Four height-adjustable pads stand on a battery lift table. This is the fixed column in which a pad's screw turns.

- Heights are from the mat under the pad. The pad's upper face must adjust from 155 to 210, by hand and unloaded.
- The screw is M24 x 3 with a head of 40 diameter. Head and rubber pad together are 70 high, and the head rests on the column at the lowest setting.
- Near its lower end the screw carries a clip of 27 diameter, whose upper face is 80.8 below the head. This clip must stop the screw at the highest setting.
- The column stands on a steel foot plate 8 thick with a hole of 36. Nothing of the column may touch the mat.
- Load: 2.45 kN down, a quarter of 1000 kg, and up to 150 N sideways at 210.
- Road salt, oil, coolant.
- 2,000 a year.

The heights fix the column's top: 155 less the 70 of head and pad is 85. I turn it from 40 mm S355 bar, the same diameter as the screw's head, which therefore rests on the full ring.

From below it is bored to 28, so the 27 clip can travel inside. The bore ends at 59.2. When the screw has risen 55, the clip meets that end and the screw can't be wound out. Above it, M24 is cut through the remaining 25.8, and at full height 21 of thread still engage.

At the foot a spigot of 35.8 drops into the plate's 36 hole and centres the column for welding. It is 4 long in the 8 mm plate, so its end stays 4 above the mat.

Strength is not critical. The whole 150 N at 210 bends the 40 x 28 section with about 30 Nm, or 6 N/mm2. Post and foot are zinc plated together after welding.

The part in FreeCAD (millimetres):

```python
"""Pad post. Tapped M24 at the top; the spindle's circlip rises in the bore below and stops on its end."""

import FreeCAD as App
import Part
from FreeCAD import Vector

SLIP = 0.2  # clearance of a spigot that is welded in
CIRCLIP = {16: (15.2, 22, 1), 20: (19, 27, 1.2), 25: (23.9, 33, 1.2), 30: (28.6, 38, 1.5)}  # DIN 471: groove, outside, thickness
JOURNAL_D = 20
PAD_TRAVEL, PAD_THREAD = 55, 24
PAD_FOOT_T = 8
POST_D = 40
POST_H = 85
POST_SPIGOT = 36
SPINDLE_L, SPINDLE_CLIP_AT, POST_BORE, POST_FROM = 84, 2, 28, 4
POST_STOP = POST_H - SPINDLE_L + SPINDLE_CLIP_AT + CIRCLIP[JOURNAL_D][2] + PAD_TRAVEL


def stepped(start, *steps, bore=0):
    """The half section of a turned piece, from z = start through steps (diameter, up to z) and cones (diameter, diameter, up to z)."""
    points, z = [(bore / 2, 0, start)], start
    for *diameters, to in steps:
        points += [(diameters[0] / 2, 0, z), (diameters[-1] / 2, 0, to)]
        z = to
    points = list(dict.fromkeys([*points, (bore / 2, 0, z)]))
    return Part.Face(Part.makePolygon([Vector(*p) for p in [*points, points[0]]]))


def rim(part, end):
    """The outer edge of a piece's lowest (0) or highest (-1) face."""
    flats = [f for f in part.Faces if isinstance(f.Surface, Part.Plane)]
    return sorted(flats, key=lambda f: f.CenterOfMass.z)[end].OuterWire.Edges


section = stepped(POST_FROM, (POST_SPIGOT - SLIP, PAD_FOOT_T), (POST_D, POST_H), bore=PAD_THREAD)
part = section.revolve(Vector(0, 0, 0), Vector(0, 0, 1), 360)
part = part.makeChamfer(0.5, rim(part, 0) + rim(part, -1))
part = part.cut(Part.makeCylinder(POST_BORE / 2, POST_STOP))

result = part
Part.show(result)
```
